This is the fixed body of a tyre valve core. It carries the valve seat, the spring and the gasket that seals in the stem. 20 million are needed a year. Heights are from the seat face, in mm.

- Seat: presses into a flat silicone washer, 3.3 across, without cutting it.
- Pin: 1.1 shank with a 1.6 collar passes right through. Keep at least 1.54 mm² open for air, as much as a 1.4 bore.
- Spring: 2.4 outside, 1.8 inside, stands at 0.8 and is 7.7 long fitted. Pin wings 2.45 wide press it down by 2.9.
- Gasket: bore 3.4, from 4.0 to 5.8, held at both ends.
- Stem: a 16 to 18 degree cone must stop the barrel at 5.8, on a diameter of 4.42. Everything below 4.0 passes a 3.82 throat.
- Swivelling head: bore 3.8, pushes on the top at 8.6 with 580 N. Its lip, bore 3.45 from 7.2 to 7.9, pulls the barrel out.
- Air at 14 bar, -40 to 100 °C, road salt.

A hollow piece 8.6 long would be mostly chips if turned, so I cold form it in C260 brass, roll the grooves over an arbor and nickel plate it.

The bore has one step. At 2.6 it clears the spring by 0.1 a side. At 0.8 it drops to a 1.85 throat, which supports the spring and passes the collar. Around the shank the throat leaves 1.74 mm².

The seat rim runs from 1.85 to 2.7 and is rounded 0.15 on both edges to spare the rubber.

Outside, the body is 3.7 for the throat. The gasket's land is 3.4, between the body's shoulder and a 4.42 bead that lands on the cone. The neck is 3.35, the thinnest section under thrust: 580 N / 3.505 mm² = 165 MPa. Above it a 3.7 flange gives the lip 0.125 a side to pull on. A 0.1 lead at the bore's mouth guides spring and wings in.

CAD program (FreeCAD, mm):

```python
"""Barrel."""

import FreeCAD as App
import Part
from FreeCAD import Vector

SEAT_D, NOSE_L = 2.7, 0.3
SEAT_R = 0.15  # the seat is coined round on both edges, so that it doesn't cut the rubber
CONE_D, CONE_AT, CONE_TOP = 2.95, 0.45, 1.6
BARREL_D = 3.7  # passes the 3.82 throat of the standard core chamber
NICK_AT, NICK_W, NICK_D = 3.65, 0.3, 3.45
LAND_AT, LAND_L = 4.0, 1.8
LAND_D = 3.4  # the gasket's seat
BEAD_D = 4.42
BEAD_H, BEAD_R = 0.5, 0.15
NECK_D = 3.35
BORE_D, STEP_AT, THROAT_D = 2.6, 0.8, 1.85  # spring room and air passage
BORE_LEAD = 0.1  # leads the spring and the pin's wings into the bore
FLANGE_AT, FLANGE_CONE, FLANGE_EDGE = 8.0, 0.15, 0.05  # the head swivels on this flange, and its end takes the thread's thrust
BARREL_L = 8.6
BEAD_AT = LAND_AT + LAND_L
NECK_AT = BEAD_AT + BEAD_H


def half(*points):
    """(diameter, z) points as the corners of a half section."""
    return [Vector(d / 2, 0, z) for d, z in points]


def edges_at(shape, z):
    """The edges that lie at height z."""
    return [e for e in shape.Edges if all(abs(v.Z - z) < 1e-5 for v in e.Vertexes)]


section = half(
    (THROAT_D, 0), (SEAT_D, 0), (SEAT_D, NOSE_L), (CONE_D, CONE_AT), (BARREL_D, CONE_TOP),
    (BARREL_D, NICK_AT - NICK_W / 2), (NICK_D, NICK_AT), (BARREL_D, NICK_AT + NICK_W / 2),
    (BARREL_D, LAND_AT), (LAND_D, LAND_AT), (LAND_D, BEAD_AT), (BEAD_D, BEAD_AT), (BEAD_D, NECK_AT), (NECK_D, NECK_AT),
    (NECK_D, FLANGE_AT), (BARREL_D, FLANGE_AT + FLANGE_CONE), (BARREL_D, BARREL_L - FLANGE_EDGE), (BARREL_D - 2 * FLANGE_EDGE, BARREL_L),
    (BORE_D + 2 * BORE_LEAD, BARREL_L), (BORE_D, BARREL_L - BORE_LEAD), (BORE_D, STEP_AT), (THROAT_D, STEP_AT))
barrel = Part.Face(Part.makePolygon(section + section[:1])).revolve(Vector(0, 0, 0), Vector(0, 0, 1), 360)
barrel = barrel.makeFillet(SEAT_R, edges_at(barrel, 0))
barrel = barrel.makeFillet(BEAD_R, edges_at(barrel, NECK_AT))

result = barrel
Part.show(result)
```
